A small jaw swings on this pin inside a slotted steel holder. Distances run from the holder's rear face, along the pin.

- Rear wall: 0 to 4.9 mm, bored 2.1 mm.
- Slot: 4.9 to 7.1 mm, holding a 2 mm thick jaw with a 2.2 mm hole. The jaw must stay free after the pin is fixed.
- Front wall: 7.1 to 10 mm, bored 1.4 mm.
- On the rear face a flange stands 2.8 mm from the pin's axis, with a 0.7 mm fillet at its foot.
- Load: a few newtons from the jaw's spring, and the push of a cable being pressed in. The holder's wall takes the pressing force.
- Fitted for good, from the rear, at a bench.
- 40,000 a year.

The danger here is the fixing itself: a plain rivet, upset across the slot, would draw the walls together and pinch the jaw. So the pin has a shoulder. Its 2 mm body runs 7.1 mm, through the rear wall and the jaw, and stops against the front wall. Only a 1.3 mm tenon goes on through that wall, and its end is spun over to about 1.9 mm. The clamping stays within the front wall, and the slot keeps its width.

With so little load, soft C10C is strong enough, and it spins over without cracking. The pin is cold headed. Its head is 4.2 mm across and 1 mm high, as wide as it can be before it climbs the flange's fillet: 2.8 − 0.7 = 2.1 mm of radius.

CAD program (OpenSCAD, mm):

```openscad
/*
Jaw pin, drawn with its end spun over.

The holder's rear face is z = 0: the head stands on it, and the pin runs to -z.
The X values run rearward from another origin: HOLDER_X0 and HOLDER_X1 are the holder's front and rear faces, JAW_X the jaw's front face.
*/

$fn = 96;

// diameters of the body and of the tenon, whose end is spun over
STEP_PIN = 2;
STEP_TENON = 1.3;
HOLDER_X0 = 4;
HOLDER_X1 = 14;
JAW_X = 7;
JAW_T = 2;
JAW_SLOT = 2.2;

pin = STEP_TENON;
grip = HOLDER_X1 - HOLDER_X0;
head = [4.2, 1];
round_ = 0.4;
tail_round = 0.3;
shoulder = HOLDER_X1 - JAW_X + (JAW_SLOT - JAW_T) / 2;

d = head[0];
h = head[1];
r = pin / 2;
tail = -grip - 0.4 * pin;

// points of a quarter circle, counterclockwise from the angle start
function quarter(centre, radius, start) = let (n = $fn / 4)
    [for (i = [0 : n]) let (a = start + 90 * i / n)
        centre + radius * [cos(a), sin(a)]];

rotate_extrude()
    polygon(concat(
        [[0, tail]],
        quarter([1.45 * r - tail_round, tail + tail_round], tail_round, -90),
        [
            [1.45 * r, -grip],
            [r, -grip],
            [r, -shoulder],
            [STEP_PIN / 2, -shoulder],
            [STEP_PIN / 2, 0],
            [d / 2, 0]
        ],
        quarter([d / 2 - round_, h - round_], round_, 0),
        [[0, h]]
    ));
```
